Here is the spring that gives a wafer probe its contact force. It carries a 0.2 mm thick blade, made to suit it, whose ground point touches the wafer. When the point is pushed up 0.05 mm, the force must lie between 20 and 100 mN, and the point should rise without tipping. The spring also carries the signal, under 0.1 A.

It mounts on an insulating plastic tongue, 3 mm thick, 4 mm wide and 7 mm long. Measure from the tongue's front face:

- the point stands 25 mm ahead;
- two 1 mm tinned pins pass vertically through the tongue, 2 and 5 mm behind the face, and are soldered to the spring.

Eight probes point at one centre, the nearest of them 36° apart, and each point may be set to within 0.1 mm of that centre. The springs must not touch. Eight per machine makes 320 a year.

A single cantilever would tip the point as it bends. Two parallel arms keep it level, so I fold one strip into a U that slips over the tongue, with its arms 3 mm apart.

The strip is beryllium copper, 0.2 mm thick and 2.6 mm wide: springy, a good conductor and easy to solder. The nose is 20 mm ahead of the tongue. Depending on how far the blade's solder stiffens it, each arm bends over 18 to 19.3 mm. With 12EI/L³ for each arm, the pair gives 0.9 to 0.7 N/mm, or 46 to 37 mN at 0.05 mm.

Width is limited by the neighbours. With two points 0.1 mm from the centre, their noses are 5.1 mm out and pass with about 0.7 mm between them.

The strip is laser-cut, which needs no die, and bent to an inside radius of 0.5 mm, wide enough for spring temper. Laser-cutting this alloy gives off beryllium fume, which harms the lungs, so the cutter must be told what it is and have extraction and filters fit for it. The arms reach 6.8 mm over the tongue, with 1.1 mm holes for the pins.

The part in CadQuery (millimetres):

```python
"""Probe leaf. A parallelogram spring of 0.7 N/mm.

The tongue's front face is at x = 26, and the point lies ahead of it, toward -x.
z = 0 is 6.3 mm above the tongue's top.
"""

import cadquery as cq

BODY_T = 3.9
FLEX_T = 0.8
FLEX_DROP = 1.6
TONGUE_T = 3
LEAF_PINS = (28, 31)
TONGUE_Z = -BODY_T - FLEX_DROP - FLEX_T - TONGUE_T
LEAF_X, LEAF_T, LEAF_R, LEAF_W = (6, 32.8), 0.2, 0.5, 2.6

length = LEAF_X[1] - LEAF_X[0]
mid_z = TONGUE_Z + TONGUE_T / 2

# The space for the tongue, open at the far end
space = (
    cq.Workplane("XY", origin=(LEAF_X[0] + LEAF_T, 0, mid_z))
    .box(length, 2 * LEAF_W, TONGUE_T, centered=(False, True, True))
    .edges("|Y and <X")
    .fillet(LEAF_R)
)

leaf = (
    cq.Workplane("XY", origin=(LEAF_X[0], 0, mid_z))
    .box(length, LEAF_W, TONGUE_T + 2 * LEAF_T, centered=(False, True, True))
    .edges("|Y and <X")
    .fillet(LEAF_R + LEAF_T)
    .cut(space)
)

# Pin holes through both arms
pins = (
    cq.Workplane("XY")
    .pushPoints([(x, 0) for x in LEAF_PINS])
    .circle(1.1 / 2)
    .extrude(-12)
)

result = leaf.cut(pins)
```
